- Carries one hub-driven wheel of a 41 kg indoor robot on its welded steel tube frame.
- Datum: the wheel's axle. Two horizontal rails, 22 mm tube, pass with their axes 28 mm below and 122 mm above it. Their outer sides lie in one vertical plane.
- The hub drive has a fixed M12 stud on the axle, 23 mm long including room for a lock nut 14.4 mm high.
- Its 10 mm torque pin stands 45 mm above the axle and is 7 mm long.
- Its motor lead leaves through a 12 mm gland 82 mm above the axle, toward the frame.
- Loads: 150 N on the tyre, whose middle is 52 mm outboard of the rails' plane; 30 N m peak drive torque.
- Quantity: two a year.

Everything the wheel does reaches the frame through this plate, so it spans both rails: 172 mm tall, edge to edge with their outsides, and 90 mm wide. It is laser-cut flat from 5 mm S235 and welded to the tubes.

The wheel load acts 49.5 mm from the plate's middle and makes 7.4 N m. The rails, 150 mm apart, answer with 50 N each. Just above the axle that bends the plate with 6.0 N m. Across the 12.4 mm hole the section is 77.6 × 5² / 6 = 323 mm³, so the stress is 19 MPa.

Peak torque puts 30 / 0.045 = 670 N on the pin, or 13 MPa in its hole. The pin hole is 10.4 mm, for easy fitting after coating.

A 40 mm hole clears the gland and its lead. Plate and nut together take 19.4 mm of the 23 mm stud.

The model, in OpenSCAD:

```openscad
// Axle plate.
//
// x points up from the middle of the lower edge, and the wheel's axle is at x = 39. The rails touch the face z = 0.

$fn = 96;

WHEEL_D = 356;
AXLE_Z = WHEEL_D / 2;
HUB_AXLE = 12;
TORQUE_PIN = 10;
TORQUE_ARM = 45;
TUBE_D = 22;
UPPER_Z = 300;
LOWER_Z = 150;
AXLE_PLATE_T = 5;
AXLE_PLATE_W = 90;
TUBE_R = TUBE_D / 2;

AXLE_PLATE_L = UPPER_Z - LOWER_Z + TUBE_D;
AXLE_U = AXLE_Z - LOWER_Z + TUBE_R;

// A round hole in a sketch, at u on the centre line.
module punch(d, u) {
    translate([u, 0]) circle(d = d);
}

// Draws a strip along u with rounded corners.
module strip(start, end, wide, radius = 2) {
    translate([start, -wide / 2])
        offset(r = radius) offset(delta = -radius)
            square([end - start, wide]);
}

module blank_axle_plate() {
    difference() {
        strip(0, AXLE_PLATE_L, AXLE_PLATE_W, 8);
        punch(HUB_AXLE + 0.4, AXLE_U);
        punch(TORQUE_PIN + 0.4, AXLE_U + TORQUE_ARM);
        punch(40, AXLE_U + 2 * TORQUE_ARM - 5);  // the motor's lead passes here
    }
}

linear_extrude(AXLE_PLATE_T) blank_axle_plate();
```
